A drone's signal board, 124 × 76 mm, needs a lower enclosure that keeps damp and dust out and holds its leads. Origin: the middle of the board's underside, z up.

The board stands on four 4.2 mm round standoffs at (±57, ±33), which rise from a metal tray whose surface is at z = −6. A hood with the same outline closes from above. The two meet at z = 26, where all the leads leave, half in each piece. The leads are plugged in first and laid in place afterwards.

Leads through the back wall, as x (diameter): −45 (5), −37 (4), −28 (4), −21 (4), −10 (4), −3 (4), 4 (4), 12 (5), 22 (3), 28 (3), 34 (4), 39 (3), 44 (3), 49 (3).
Front wall: −43 (4), −29 (4), −15 (4), −3 (3), 7 (3).

Solder joints stand up to 3 mm below the board. Keep within 140 × 100 mm. There is vibration, but no load. 300 a year.

Nineteen leads would need nineteen glands in a hard box. A soft one can grip them itself, so I mould the tub in TPU.

Each lead lies in a half-round notch in the rim, cut 0.3 mm smaller than the lead. When the hood presses down, the rubber closes round it, seals it and takes the pull off its plug. Nothing has to be threaded through a hole, so a lead can be changed by lifting the hood.

The outside is 132 × 94 mm at the rim, with 2 mm walls, 5 mm corners and 1° of draft. At the board's level that leaves about 1.5 mm beside its ends and 6.5 mm in front and behind.

The 1.5 mm floor lies on the tray and leaves 4.5 mm under the board for its solder joints. Its four holes are 4 mm and are stretched over the 4.2 mm standoffs. This locates the tub and closes the holes without screws of its own.

CAD program (CadQuery, mm):

```python
"""Hub tub."""

import math
import cadquery as cq

CLAMP_GRIP = 0.3
SHEET = 2
SUPPLY_D = 5
SIGNAL_D = 4
THIN_D = 3
HUB_HOLES = (57, 33)
STANDOFF_H = 8
HOOD = (66, 47)
HOOD_SEAM = 26
HOOD_WALL = 2
TUB_FLOOR = 1.5
CORNER_NAMES = ["front right", "front left", "rear right", "rear left"]
# each plug's lead, and where that leaves: by the back (1) or the front (-1)
HUB_PLUGS = {
    "service supply": (SUPPLY_D, -45, 1),
    "payload": (SIGNAL_D, -28, 1),
    "flight supply": (SIGNAL_D, -10, 1),
    "flight controller": (SUPPLY_D, 12, 1),
    "radio": (SIGNAL_D, 34, 1),
    "round radar": (SIGNAL_D, -43, -1),
    "front radar": (SIGNAL_D, -29, -1),
    "camera": (SIGNAL_D, -15, -1),
    "lamp right": (THIN_D, -3, -1),
    "lamp left": (THIN_D, 7, -1),
    **{f"{name} arm": (SIGNAL_D, notch, 1) for name, notch in zip(CORNER_NAMES, (-37, -21, -3, 4))},
    **{f"{name} load cell": (THIN_D, notch, 1) for name, notch in zip(CORNER_NAMES, (44, 49, 39, 28))},
    "battery": (THIN_D, 22, 1),
}
SIDES = (-1, 1)


def tan(angle): return math.tan(math.radians(angle))


def four(x, y): return [(i * x, j * y) for i in SIDES for j in SIDES]


def tier(z, by, r=5):
    """The hood's rounded outline at a height, moved inward."""
    return (
        cq.Sketch()
        .rect(2 * (HOOD[0] - by), 2 * (HOOD[1] - by))
        .vertices()
        .fillet(r - by)
        .reset()
        .moved(cq.Location((0, 0, z)))
    )


TUB_UNDER = SHEET - STANDOFF_H


def hood_form(end, rim, wall=0):
    """Tub or hood from its closed end to its rim, in the board's own axes."""
    return (
        cq.Workplane("XY")
        .placeSketch(tier(end, wall + abs(rim - end) * tan(1)), tier(rim, wall))
        .loft(ruled=True)
    )


end = TUB_UNDER
floor = TUB_UNDER + TUB_FLOOR
rim = HOOD_SEAM
hole = 4

shell = hood_form(end, rim).cut(hood_form(floor, rim, HOOD_WALL))

for d, notch, way in HUB_PLUGS.values():
    shell = shell.cut(
        cq.Workplane("XZ", origin=(notch, way * HOOD[1], HOOD_SEAM))
        .circle((d - CLAMP_GRIP) / 2)
        .extrude(2 * HOOD_WALL, both=True)
    )

shell = shell.cut(
    cq.Workplane("XY", origin=(0, 0, end))
    .pushPoints(four(*HUB_HOLES))
    .circle(hole / 2)
    .extrude(floor - end)
)

result = shell
```
